Seal for the screw cap of a drone's water tank, 200 a year.

- The neck's flat top runs from 80 to 90 mm in diameter.
- With the cap screwed home, 1.7 mm is left between that face and the cap's roof.
- The cap's thread is 94 × 3 mm, about 90.7 mm at its crests. Above it is a plain recess 95 mm in diameter and 6 mm high.
- The seal must stay in the cap when the cap is off and upside down.
- A 2 mm vent in the middle of the cap must stay open.
- Water, detergent and sun; opened at every refill.

The gap is 1.7 mm, so a ring of standard 2 mm sheet is squeezed by 0.3 mm, or 15%. That seals by hand force and leaves the rubber able to recover after each refill.

EPDM stands water, detergent and weather. A flat ring needs no mould and is cut by laser from sheet.

The outside is 92.5 mm. That is smaller than the 95 mm recess, so the ring lies flat, but larger than the thread's 90.7 mm crests, which keep it in the cap without glue. It is flexed past them once, when it is fitted.

The 78 mm bore reaches 1 mm inside the neck's land all round, so the whole land is covered even if the ring sits a little off centre. It leaves the vent free.

The part in FreeCAD (millimetres):

```python
"""Cap gasket."""

import FreeCAD as App
import Part
from FreeCAD import Vector

NECK_THREAD = 94
NECK_BORE = 80
GASKET_T = 2

bore = NECK_BORE - 2
outside = NECK_THREAD - 1.5
length = GASKET_T

result = Part.makeCylinder(outside / 2, length).cut(Part.makeCylinder(bore / 2, length))
Part.show(result)
```
